Main body of a stand-on scooter, 20,000 a year. Origin: floor midway between wheels; x forward, y left, z up; mm.
- Axles: Ø16 along y, z 115, entering from below, gripped over |y| 130–168 by plates that bear on their flats at z 108.5; M8 (±17,±138) (±17,±158). Wheels start at |y| 178.
- Steering housing: 58 wide, top z 153, from x 43; Ø66 beyond x 87, with a foam seal round it at x 88–98; seat z 120, M8 (54,±41) (78,±41).
- Treads land at z 142; Ø6 pins (−62,±109) (40,±109) dip to z 136.5.
- Sensing pegs: Ø3 (±46,±148), on silicone domes that stretch over Ø16.3 collars; boards z 93, M3 (±60,±148).
- Lamp board: z 146, M3 (−78,−4) (18,−4); plug underneath (−55,−3.5).
- Shell screws: (−111,0) (−108,±152) (32,±26) (80,±56).
- Cover: seal z 139; M4 (−100,0) (−98,±154) (66,±125) (68,±66), z 112.
- Battery bracket: z 118, M4 (−82,5.5) (−26,5.5) (−82,112.5) (−26,112.5).
- Controller plate: z 133, M4 (−108,−101) (18,−101) (−108,−15) (18,−15).
- Loads: 590 N up at each |y| 210, threefold on bumps; 204 N m from steering. Spray.

With 33 threads and so many seats in one body, at 20,000 a year, this is a die casting in A380; only fits and threads are cut afterwards.

A 3 mm plate, z 139 to 142, takes the treads. Each wheel bends it with 590 × (210 − 130) = 47 N m at the grip's inner edge and 590 × (210 − 109) = 60 N m between the treads; bumps make that 179 N m. A 4.5 mm rib 41 mm ahead of the axle and the front wall therefore reach down to z 100 further in, while the other outer walls end at z 112.

The axle grooves are round on top and open below, so the axles go in from underneath. They are milled to 16 mm. The steering bolts have four bosses, milled to z 120 and tied by ribs to a tunnel over the housing. All threads and machined seats face down, so one set-up cuts them.

The treads' pins run in blind cups, which let no water through. The pegs' holes have collars 2 mm high, which the domes grip and seal.

The part in FreeCAD (millimetres):

```python
"""Chassis."""

import math

import FreeCAD as App
import Part
from FreeCAD import Vector

tyre_r = 115
track = 420
axle_z, wheel_y = tyre_r, track / 2
axle_d = 16
axle_step = -38
deck_z = 155
wall = 2.5
deck_rear, deck_front, deck_shoulder = -129, 102, (89, 175)
pad_y = 109
shell_screws = [(-111, 0)] + [(x, side * y) for x, y in ((-108, 152), (32, 26), (80, 56)) for side in (-1, 1)]
tread_travel = 3
tread_pins, tread_pin_d, tread_pin_tip = (-62, 40), 6, 139.5
button_x = 46
button_y = 148
collar_d, collar_h, guide_d, guide_z = 16.3, 2, 4, 108
foot_board_z = 93
foot_post_x = 60
indicator_at = (-30, 0, 146)
indicator_screw_x = 48
indicator_plug = (-25, -3.5)
chassis_top, chassis_t, chassis_foot, chassis_half, chassis_inset = 142, 3, 112, 176, 4.5
chassis_under, saddle_top, saddle_r = chassis_top - chassis_t, 157, 12
clamp_z = 109.5
clamp_y, clamp_bolt_x, clamp_bolt_y = 148, 17, 10
cross_rib_y, beam_x, beam_y, beam_foot, beam_t = 125, 41, 38, 100, 4.5  # two beams a side take the column's moment and the wheel's
end_wall_y, beam_ramp = 170, (105, 140)
shell_ribs = [((-114, 171), (74, 171)), ((-114, 8), (-114, 80)), ((-114, 48), (0, 48)), ((84, 66), (84, 125))]  # they back the shell and keep spray out
clamp_bolts = [(a * clamp_bolt_x, side * clamp_y + b * clamp_bolt_y) for side in (-1, 1) for a in (-1, 1) for b in (-1, 1)]
foot_posts = [(a * foot_post_x, side * button_y) for side in (-1, 1) for a in (-1, 1)]
buttons = [(a * button_x, side * button_y) for side in (-1, 1) for a in (-1, 1)]
indicator_posts = [(indicator_at[0] + a * indicator_screw_x, -4) for a in (-1, 1)]
plug_window = (indicator_at[0] + indicator_plug[0], indicator_plug[1])
tread_guides = [(x, side * pad_y) for x in tread_pins for side in (-1, 1)]
tub_screws = [(-100, 0)] + [(x, side * y) for x, y in ((-98, 154), (66, cross_rib_y), (68, 66)) for side in (-1, 1)]
nose_notch_r = 37.5
nose_seal_x = 88
pack_at = (-44.5, 59, 130.3)
bracket_z = 118
bracket_screws = [(x, pack_at[1] + b * 53.5) for x in (-82, -26) for b in (-1, 1)]
heat_plate_at = (-45, -58, 133)
heat_screw = (63, 43)
heat_screws = [(heat_plate_at[0] + a * heat_screw[0], heat_plate_at[1] + b * heat_screw[1]) for a in (-1, 1) for b in (-1, 1)]
steer_z = 120
housing_x = (43, 106)
housing_nose_r = 33
housing_cheek = 29
steer_bolts = [(x, side * 41) for x in (54, 78) for side in (-1, 1)]


def sin(angle):
    return math.sin(math.radians(angle))


def cos(angle):
    return math.cos(math.radians(angle))


def tan(angle):
    return math.tan(math.radians(angle))


def polar(r, angle):
    return r * cos(angle), r * sin(angle)


def bend(x, y, z, r, start, end):
    """Three points of a level arc about (x, y, z), from one angle to another."""
    return [Vector(x, y, z) + Vector(*polar(r, angle)) for angle in (start, (start + end) / 2, end)]


def outline(bends):
    """A closed wire through the arcs, with straight lines across the gaps."""
    edges = []
    for arc, after in zip(bends, bends[1:] + bends[:1]):
        edges.append(Part.Arc(*arc).toShape())
        if (after[0] - arc[2]).Length > 1e-6:
            edges.append(Part.LineSegment(arc[2], after[0]).toShape())
    return Part.Wire(edges)


def post(at, root, tip, d, slope):
    """An upright boss or hole from z = root to z = tip, d across at its tip and drafted toward its root."""
    height = abs(tip - root)
    return Part.makeCone(d / 2 + height * tan(slope), d / 2, height, Vector(at[0], at[1], root), Vector(0, 0, tip - root))


def rib(a, b, root, tip, t, slope=1.0):
    """An upright rib from a to b, t thick at its tip."""
    a, b = Vector(a[0], a[1], 0), Vector(b[0], b[1], 0)
    run = (b - a) * (1 / (b - a).Length)
    across = Vector(-run.y, run.x, 0)
    sections = []
    for z, grow in ((root, abs(tip - root) * tan(slope)), (tip, 0)):
        u, v, up = run * grow, across * (t / 2 + grow), Vector(0, 0, z)
        corners = [a - u - v + up, b + u - v + up, b + u + v + up, a - u + v + up]
        sections.append(Part.makePolygon(corners + corners[:1]))
    return Part.makeLoft(sections, True, True)


def block(size, r, root, tip, slope, at=(0, 0)):
    """A round-cornered block of that size at z = root, drafted toward z = tip."""
    x, y = size[0] / 2 - r, size[1] / 2 - r
    sections = []
    for z, draft in ((root, 0), (tip, abs(tip - root) * tan(slope))):
        corners = ((x, y, 0), (-x, y, 90), (-x, -y, 180), (x, -y, 270))
        sections.append(outline([bend(at[0] + cx, at[1] + cy, z, r - draft, angle, angle + 90) for cx, cy, angle in corners]))
    return Part.makeLoft(sections, True, True)


def deck_plan(inset, half, corner_r, z):
    """The deck's outline: straight at the rear, bowed in front."""
    sag = deck_front - deck_shoulder[0]
    bow_r = (deck_shoulder[1] ** 2 + sag**2) / (2 * sag)
    bow_x, r = deck_front - bow_r, bow_r - inset
    y = half - corner_r
    reach = math.sqrt((r - corner_r) ** 2 - y**2)
    angle = math.degrees(math.atan2(y, reach))
    front, rear = bow_x + reach, deck_rear + inset + corner_r
    return outline([
        bend(bow_x, 0, z, r, -angle, angle),
        bend(front, y, z, corner_r, angle, 90),
        bend(rear, y, z, corner_r, 90, 180),
        bend(rear, -y, z, corner_r, 180, 270),
        bend(front, -y, z, corner_r, 270, 360 - angle),
    ])


def chassis_plan(inset, z, draft=0.0):
    """The chassis's outline, set in all round, at height z."""
    return deck_plan(chassis_inset + inset + draft, chassis_half - inset - draft, max(12 - inset, 3) - draft, z)


def chassis_block(inset, root, tip, slope):
    """A block of the chassis's outline at z = root, drafted toward z = tip."""
    return Part.makeLoft([chassis_plan(inset, root), chassis_plan(inset, tip, abs(tip - root) * tan(slope))], True, True)


def saddle(grow):
    """The tunnel over the steering housing."""
    top, half = saddle_top + grow, housing_cheek + 1 + grow
    foot = steer_z + 1.5 - 20 * (not grow)
    rear = housing_x[0] - 4 - grow
    corners = [Vector(rear, -half, foot), Vector(rear, 1.5 - half, top), Vector(rear, half - 1.5, top), Vector(rear, half, foot)]
    body = Part.Face(Part.makePolygon(corners + corners[:1])).extrude(Vector(90, 0, 0))
    shoulders = [e for e in body.Edges if e.BoundBox.ZMin > top - 0.01 and e.BoundBox.XLength > 1]
    body = body.makeFillet(saddle_r + grow, shoulders)
    # the rear wall leans forward above the chassis's underside
    lean, y = 25 * tan(3), -half - 5
    corners = [Vector(rear - lean, y, chassis_under - 25), Vector(rear + lean, y, chassis_under + 25), Vector(rear - lean, y, chassis_under + 25)]
    return body.cut(Part.Face(Part.makePolygon(corners + corners[:1])).extrude(Vector(0, 2 * half + 10, 0)))


def axle_slot(side):
    """The axle's round-ended slot, open downward."""
    r, y = axle_d / 2, side * clamp_y - 30
    a, b = Vector(r, y, axle_z), Vector(-r, y, axle_z)
    arc = Part.Arc(a, Vector(0, y, axle_z + r), b).toShape()
    mouth = Part.makePolygon([b, Vector(-r, y, axle_z - 20), Vector(r, y, axle_z - 20), a])
    return Part.Face(Part.Wire([arc] + mouth.Edges)).extrude(Vector(0, 60, 0))


def axle_pocket(side):
    return block((19, 41), 2, chassis_top, axle_z + axle_d / 2 + 3, 2.5, (0, side * clamp_y))


def beam(side):
    """Runs from the steering pad to the end wall and takes the wheel's moment: 120 kg at 3 g leaves the casting under 110 MPa."""
    body = rib((beam_x, side * beam_y), (beam_x, side * end_wall_y), chassis_under, beam_foot, beam_t, 1.3)
    ramp = [(beam_ramp[0], beam_foot), (chassis_half, beam_foot), (chassis_half, chassis_foot), (beam_ramp[1], chassis_foot)]
    corners = [Vector(beam_x - beam_t, side * y, z) for y, z in ramp]
    return body.cut(Part.Face(Part.makePolygon(corners + corners[:1])).extrude(Vector(2 * beam_t, 0, 0)))


def chassis_cores():
    """Holes that the die forms from below."""
    holes = [post(at, clamp_z - 1, chassis_top + 0.5, 4.6, 1.3) for at in clamp_bolts]
    holes += [post(at, steer_z - 1, chassis_top + 0.5, 5, 1.5) for at in steer_bolts]
    holes += [post(at, chassis_under - 1, chassis_top + 0.5, 4, 3) for at in shell_screws]
    return holes + [block((17, 11), 2, chassis_under - 0.5, indicator_at[2], 3, plug_window)]


def chassis_cups():
    """Holes that the die forms from above: guides for the treads' pins and the buttons' pegs, and cores in the steering pads."""
    cups = [post(at, chassis_top + 0.5, tread_pin_tip - tread_travel - 0.5, tread_pin_d + 0.8, 2) for at in tread_guides]
    cups += [post(at, chassis_top + collar_h + 0.5, guide_z, guide_d, 2.5) for at in buttons]
    return cups + [block(size, 2.5, chassis_top + 0.5, steer_z + 7, 2.5, (x, side * y)) for size, x, y in (((5.6, 12), 45, 40), ((5.6, 6), 87.5, 44.3)) for side in (-1, 1)]


def chassis_casting():
    front_wall = deck_front - chassis_inset - 5.5
    chassis = Part.Face(chassis_plan(0, chassis_under)).extrude(Vector(0, 0, chassis_t))

    rim = chassis_block(3.8, chassis_under, chassis_foot, 1.3).cut(chassis_block(7.2, chassis_foot, chassis_under, 1.3))
    front = chassis_block(3.8, chassis_under, beam_foot, 1.3).cut(chassis_block(4.7 + beam_t, beam_foot, chassis_under, 1.3))
    front = front.common(block((60, 2 * cross_rib_y + 2), 2, chassis_under, beam_foot, 1.3, (front_wall, 0)))
    rim = rim.fuse(front).removeSplitter()
    rim = rim.cut(block((30, 2 * beam_y + 1), 2, beam_foot - 1, steer_z + 1.5, 1.5, (front_wall, 0)))
    chassis = chassis.fuse(rim).removeSplitter()

    added = []
    for side in (-1, 1):
        added.append([rib((-119, side * cross_rib_y), (84, side * cross_rib_y), chassis_under, chassis_foot, 3.4, 1.3)])
        added.append([beam(side)])
        added.append([rib((a, side * 40), (b, side * 40), chassis_under, steer_z + 1, t, 1.5) for a, b, t in ((beam_x, 53, 20), (53, 80, 4), (80, front_wall - 1, 20))])
        added.append([rib((a * button_x, side * button_y), (a * foot_post_x, side * button_y), chassis_under, steer_z + 1.5, 2.2, 1.5) for a in (-1, 1)])
        added.append([rib((0, side * (cross_rib_y - 1)), (0, side * (wheel_y + axle_step - 0.7)), chassis_under, clamp_z, 24, 1.3)])
        added.append([rib((a[0], side * a[1]), (b[0], side * b[1]), chassis_top, deck_z - wall - 0.3, 1.8, 2) for a, b in shell_ribs])
    added.append([rib((x, y), (beam_x, y), chassis_under, chassis_foot, 3.4, 1.3) for x, y in clamp_bolts if x > 0])  # they tie the axle blocks to the beams
    keel = [tub_screws[0], bracket_screws[0], (15, bracket_screws[0][1])]
    added.append([rib(a, b, chassis_under, steer_z, 2.4, 1.5) for a, b in zip(keel, keel[1:])])
    for a in (-1, 1):  # heat leaves the controller's plate through these
        x = heat_plate_at[0] + a * (heat_screw[0] - 4.5)
        added.append([rib((x, heat_plate_at[1] - heat_screw[1]), (x, heat_plate_at[1] + heat_screw[1]), chassis_under, heat_plate_at[2], 4, 3)])
    added.append([post(at, chassis_under, clamp_z, 15, 1) for at in clamp_bolts])
    added.append([post(at, chassis_under, steer_z - 0.5, 15, 1.5) for at in steer_bolts])
    added.append([rib((x, math.copysign(housing_cheek + 2, y)), (x, y), chassis_under, steer_z + 2, 8, 1.5) for x, y in steer_bolts])  # they tie the bosses to the tunnel
    added.append([post(at, chassis_under, guide_z, 9.5, 2) for at in buttons] + [post(at, chassis_top, chassis_top + collar_h, collar_d, 2) for at in buttons])
    added.append([post(at, chassis_under, foot_board_z, 6.2, 1) for at in foot_posts])
    added.append([post(at, chassis_under, chassis_foot, 7.4, 1) for at in tub_screws])
    added.append([post(at, chassis_under, bracket_z, 7.4, 1.2) for at in bracket_screws])
    added.append([post(at, chassis_under, heat_plate_at[2], 8, 3) for at in heat_screws])
    added.append([post(at, chassis_under, heat_plate_at[2] + 0.6, 11.5, 3) for at in tread_guides])
    added.append([block((21.5, 15.5), 4, chassis_top, indicator_at[2] - 1, 3, plug_window)])
    added.append([post(at, chassis_top, indicator_at[2], 6.2, 3) for at in indicator_posts])

    room = chassis_block(0.2, chassis_top, chassis_top + 20, 3)
    room = room.fuse(Part.Face(chassis_plan(0.2, chassis_under)).extrude(Vector(0, 0, chassis_t)))
    room = room.fuse(block((front_wall - housing_x[0] + 0.5, 2 * housing_cheek + 6.4), 1, chassis_under, steer_z + 1.5, 1.5, ((front_wall + housing_x[0] + 0.5) / 2, 0)))
    hood = saddle(chassis_t).common(room.removeSplitter())
    added.append([hood])
    for shapes in added:
        chassis = chassis.fuse(shapes).removeSplitter()

    chassis = chassis.cut(saddle(0))
    chassis = chassis.cut(block((24, 2 * nose_notch_r + 1.6), 1.5, beam_foot - 1, chassis_under, 1.2, (nose_seal_x + 9.6, 0)))  # room for the nose seal
    chassis = chassis.cut(Part.makeCylinder(housing_nose_r + 3, deck_front - nose_seal_x + 1.5, Vector(nose_seal_x - 1.5, 0, steer_z), Vector(1, 0, 0)))
    chassis = chassis.cut([axle_pocket(side) for side in (-1, 1)])
    return chassis.cut(chassis_cores() + chassis_cups())


chassis_taps = [(at, 8, clamp_z, 20, 34) for at in clamp_bolts] + [(at, 8, steer_z, 22, 24) for at in steer_bolts]
chassis_taps += [(at, 4, chassis_foot, 12, 15) for at in tub_screws] + [(at, 4, bracket_z, 12, 15) for at in bracket_screws]
chassis_taps += [(at, 4, heat_plate_at[2], 9, 11) for at in heat_screws] + [(at, 3, foot_board_z, 8, 10) for at in foot_posts]
chassis_taps += [(at, 3, chassis_under, 7, 9) for at in indicator_posts]
tap_drill = {3: 2.5, 4: 3.3, 5: 4.2, 6: 5, 8: 6.8}


def tapped(d, thread, drilled):
    """A tapped hole from z = 0 toward +z, with its drill's point."""
    r = tap_drill[d] / 2
    hole = Part.makeCylinder(d / 2, thread + 1, Vector(0, 0, -1))
    drill = Part.makeCylinder(r, drilled)
    point = Part.makeCone(r, 0, r * tan(20), Vector(0, 0, drilled))
    return hole.multiFuse([drill, point])


chassis = chassis_casting()
chassis = chassis.cut([Part.makeCylinder(15.5 / 2, 1, Vector(x, y, steer_z - 1)) for x, y in steer_bolts])
chassis = chassis.cut([axle_slot(side) for side in (-1, 1)])
chassis = chassis.cut([tapped(d, thread, drilled).translated(Vector(at[0], at[1], z)) for at, d, z, thread, drilled in chassis_taps])

result = chassis.removeSplitter()
Part.show(result)
```
